One of two jaws that hold red-hot forgings. Measure from its pivot axis: inward toward the work, and down.

- Pivot: 20 mm pin ends on both sides of a body 206 mm wide, which reaches 65 mm below the pivot. Flanged bushes, 23 mm outside, 16.5 long, flange 30 × 1.5, go between pin and jaw. The pin ends 120 mm from the middle.
- Link: 20 mm thick, its end rounded to a 17 mm radius, on a 16 × 60 mm pin, 62 mm inward and 160 mm down. The pin is fixed in the jaw; the link pulls up and inward with up to 14 kN.
- Gripping pad: 64 wide, 90 high, 15 thick, two M8 screws 44 mm apart vertically. Centre 400 mm down, back face 40 mm inward.
- Grip force up to 5.3 kN; swings 6° each way.
- Heat and scale; 600 a year.

Heat beside the forging rules out aluminium, and 600 a year pays for a pattern, so the jaw is sand-cast steel.

It works as a beam, bent hardest at the link: 5.3 kN × 0.24 m = 1,270 N m. A channel carries that with little metal: a 10 mm web toward the work and rims reaching 76 mm back, which draft thins from 11 mm at the web to 8 mm at the edge. The stress in the channel beside the link is about 49 MPa, at the rims' edges. The back slopes in toward the tip, where the moment fades and a slim end reaches the work more easily.

At the top two ears straddle the body. The gap between them is milled to 209.4 mm, room for the body, two bush flanges and 0.2 mm of play a side. Both pivot bores are reamed in line at 23 mm.

A 60 mm wide fork with a 20.4 mm slot takes the link, and a low rib leads its pull out to the rims. The pad lies in a milled seat 2 mm deep, with two M8 threads through the web.

CAD program (FreeCAD, mm):

```python
"""Jaw. Its pivot axis runs along X through y = -118, z = -755; inward is +Y and down is -Z."""

import math
import FreeCAD as App
import Part
from FreeCAD import Vector

X, Y = "XY"


def polar(radius, angle, centre):
    return (centre[0] + radius * math.cos(math.radians(angle)), centre[1] + radius * math.sin(math.radians(angle)))


def grid(us, vs):
    return tuple((u, v) for u in us for v in vs)


DRAFT = 1.3
PRESS = 0.03
CLEAR = {3: 3.4, 4: 4.5, 6: 6.6, 8: 9, 10: 11, 12: 13.5, 16: 17.5, 20: 22}
EAR_OD = 23  # housing bore
EAR_WALL = 1.5  # wall and flange thickness
TONG_UNDER = -820
TONG_HALF = 103
PIVOT_AT = (-118, -755)
EAR_PLAY = 0.2
EAR_INNER = TONG_HALF + EAR_PLAY + EAR_WALL
JAW_INNER, JAW_OUTER, JAW_HALF, JAW_WALL, JAW_TOP, JAW_TIP, WEB_TOP = -76, -152, 120, 10, -721, -1205, -865
LUG_AT = (-56, -915)
LINK_THICK = 20
LINK_PLAY = 0.2
PIN_D = 16
FORK_WIDE = 60
JAW_PAD, PAD_AT, PAD_SCREWS, JAW_RIB, JAW_RIM, JAW_EAR = (64, 90, 15), -1155, grid((0,), (-22, 22)), 4, 11, 19.5
RIM_HOLE_AT = (-100, -985)


def point(axis, at, level):
    """The point at that level along the axis; at holds the other two coordinates in their order."""
    u, v = at
    return Vector(*{X: (level, u, v), Y: (u, level, v)}[axis])


def around(centre, spots):
    return tuple((centre[0] + u, centre[1] + v) for u, v in spots)


def taper(length, angle=DRAFT):
    return abs(length) * math.tan(math.radians(angle))


def bore(axis, d, a, b, spots):
    return [Part.makeCylinder(d / 2, b - a, point(axis, at, a), point(axis, (0, 0), 1)) for at in spots]


def belt(axis, corners, level, grow=0):
    """The outline round circles (u, v, radius), given anticlockwise."""
    pairs = list(zip(corners, (*corners[1:], corners[0])))
    normals = [math.degrees(math.atan2(b[1] - a[1], b[0] - a[0]) - math.acos((a[2] - b[2]) / math.dist(a[:2], b[:2]))) for a, b in pairs]
    edges = []
    for (a, b), came, goes in zip(pairs, (normals[-1], *normals), normals):
        rim = [point(axis, polar(c[2] + grow, angle, c), level) for c, angle in ((a, came), (a, came + (goes - came) % 360 / 2), (a, goes), (b, goes))]
        edges += [Part.Arc(*rim[:3]).toShape(), Part.LineSegment(*rim[2:]).toShape()]
    return Part.Wire(edges)


def oblong(u0, u1, v0, v1, r):
    return ((u0 + r, v0 + r, r), (u1 - r, v0 + r, r), (u1 - r, v1 - r, r), (u0 + r, v1 - r, r))


def prism(axis, corners, a, b, draft=0, grow=0):
    """An outline with round corners, extruded from a to b."""
    wire = belt(axis, corners, a, grow)
    if draft:
        return Part.makeLoft([wire, belt(axis, corners, b, grow - taper(b - a, draft))], True, True)
    return Part.Face(wire).extrude(point(axis, (0, 0), b - a))


def slab(axis, outline, a, b, radii):
    """A polygon, extruded from a to b; radii round its corners in their order."""
    corners = [point(axis, at, a) for at in outline]
    arcs, ends = [], []
    for i, (corner, radius) in enumerate(zip(corners, radii)):
        back = (corners[i - 1] - corner).normalize()
        ahead = (corners[(i + 1) % len(corners)] - corner).normalize()
        if radius:
            half = back.getAngle(ahead) / 2
            setback = radius / math.tan(half)
            middle = corner + (back + ahead).normalize() * (radius / math.sin(half) - radius)
            start, end = corner + back * setback, corner + ahead * setback
            arcs.append(Part.Arc(start, middle, end).toShape())
        else:
            start = end = corner
            arcs.append(None)
        ends.append((start, end))
    edges = []
    for i, arc in enumerate(arcs):
        if arc:
            edges.append(arc)
        edges.append(Part.LineSegment(ends[i][1], ends[(i + 1) % len(ends)][0]).toShape())
    return Part.Face(Part.Wire(edges)).extrude(point(axis, (0, 0), b - a))


def jaw_skin():
    shield = ((0, JAW_TIP + 40, 40), (-30, -940, JAW_HALF + 30), (JAW_HALF - 20, JAW_TOP + 20, 20), (20 - JAW_HALF, JAW_TOP + 20, 20), (30, -940, JAW_HALF + 30))
    ears = ((JAW_HALF - JAW_EAR + 100, JAW_TOP + 60, 100), (JAW_HALF - JAW_EAR + 100, TONG_UNDER, 100))
    channel = prism(Y, shield, JAW_INNER - JAW_WALL, JAW_INNER - 90, draft=-DRAFT, grow=-JAW_RIM)
    ear = prism(Y, ears, JAW_INNER - JAW_WALL, JAW_INNER - 90, DRAFT)
    channel = channel.cut(ear).cut(ear.mirror(Vector(0, 0, 0), Vector(1, 0, 0)))

    skin = prism(Y, shield, JAW_INNER, JAW_INNER - 90, draft=DRAFT)
    skin = skin.common(slab(X, [(JAW_INNER, JAW_TOP), (JAW_OUTER, JAW_TOP - 3), (JAW_OUTER, -980), (-102, JAW_TIP - 5), (JAW_INNER, JAW_TIP - 5)], -2 * JAW_HALF, 2 * JAW_HALF, (0, 24, 400, 0, 0)))
    skin = skin.cut(channel)
    skin = skin.cut(prism(Y, oblong(3 - TONG_HALF, TONG_HALF - 3, WEB_TOP, JAW_TOP + 60, 40), JAW_INNER - JAW_WALL - 1, JAW_INNER + 1, 3))
    skin = skin.fuse(prism(Y, oblong(-FORK_WIDE / 2 - 1, FORK_WIDE / 2 + 1, LUG_AT[1] - 22, LUG_AT[1] + 22, 6), JAW_INNER, LUG_AT[0] + 18, draft=2)).removeSplitter()  # fork of the link
    skin = skin.fuse(prism(Y, oblong(10 - JAW_HALF, JAW_HALF - 10, LUG_AT[1] - 26, LUG_AT[1] + 26, 8), JAW_INNER, JAW_INNER + JAW_RIB, draft=20))  # a rib takes its pull to the rims
    return skin.removeSplitter()


PAD_SEAT, PAD_SUNK = oblong(-90, 90, JAW_TIP - 15, PAD_AT + JAW_PAD[1] / 2 + 2, 12), 2
JAW_GAP = oblong(-EAR_INNER, EAR_INNER, TONG_UNDER - 22, JAW_TOP + 30, 12)
FORK_SLOT = oblong(-LINK_THICK / 2 - LINK_PLAY, LINK_THICK / 2 + LINK_PLAY, LUG_AT[1] - 50, LUG_AT[1] + 50, 9)


def make_jaw():
    jaw = jaw_skin()
    cuts = [
        prism(Y, JAW_GAP, JAW_OUTER, JAW_INNER),
        prism(Y, FORK_SLOT, JAW_INNER + 1, 0),
        prism(Y, PAD_SEAT, JAW_INNER - PAD_SUNK, JAW_INNER + 1),
        *bore(X, EAR_OD, -2 * JAW_HALF, 2 * JAW_HALF, [PIVOT_AT]),
        *bore(X, CLEAR[8], -2 * JAW_HALF, 2 * JAW_HALF, [RIM_HOLE_AT]),
        *bore(X, PIN_D - PRESS, -FORK_WIDE, FORK_WIDE, [LUG_AT]),
        *bore(Y, 8, JAW_INNER - JAW_WALL - 1, JAW_INNER, around((0, PAD_AT), PAD_SCREWS)),
    ]
    for tool in cuts:
        jaw = jaw.cut(tool)
    return jaw.removeSplitter()


result = make_jaw()
Part.show(result)
```
